In a wet blotting cassette, one of these lies on each side of a gel and is the only thing that presses the gel against its membrane, while current and buffer must pass through it. The stack of gel, membrane and papers is 200 x 100 mm and 1.8 mm thick, and the two perforated grids that enclose it stand 7.6 mm apart at their clips but can each bow outward by about 0.6 mm in the middle. It is soaked in buffer with 20% methanol, rinsed at up to 60 °C and used again, and 4,000 are needed a year.

Open-cell foam does both jobs: it is a soft spring, and its pores let buffer and current through.

The thickness follows from the gap. Round a 1.8 mm stack, two pads share 5.8 mm. Pads of 3 mm would be squeezed by only 0.2 mm together, and the grids' bow of 1.2 mm would take that away. Pads of 4 mm are squeezed by 2.2 mm, or 27.5%, and still by about 1 mm in the middle. Pads of 5 mm would be squeezed by 42%, which loads the grids and the user's hand more.

The outline is the stack's own 200 x 100 mm, so the edges can be lined up by touch. A steel-rule die cuts it from a roll, with 2 mm corner radii.

The part in build123d (millimetres):

```python
"""Pad."""

from build123d import *

FROM_FOOT = (Align.CENTER, Align.MIN)
PAD_LENGTH, PAD_HEIGHT, PAD_R = 200, 100, 2
PAD = 4

with BuildPart() as pad:
    with BuildSketch():
        RectangleRounded(PAD_LENGTH, PAD_HEIGHT, PAD_R, align=FROM_FOOT)
    extrude(amount=PAD)

result = pad.part
```
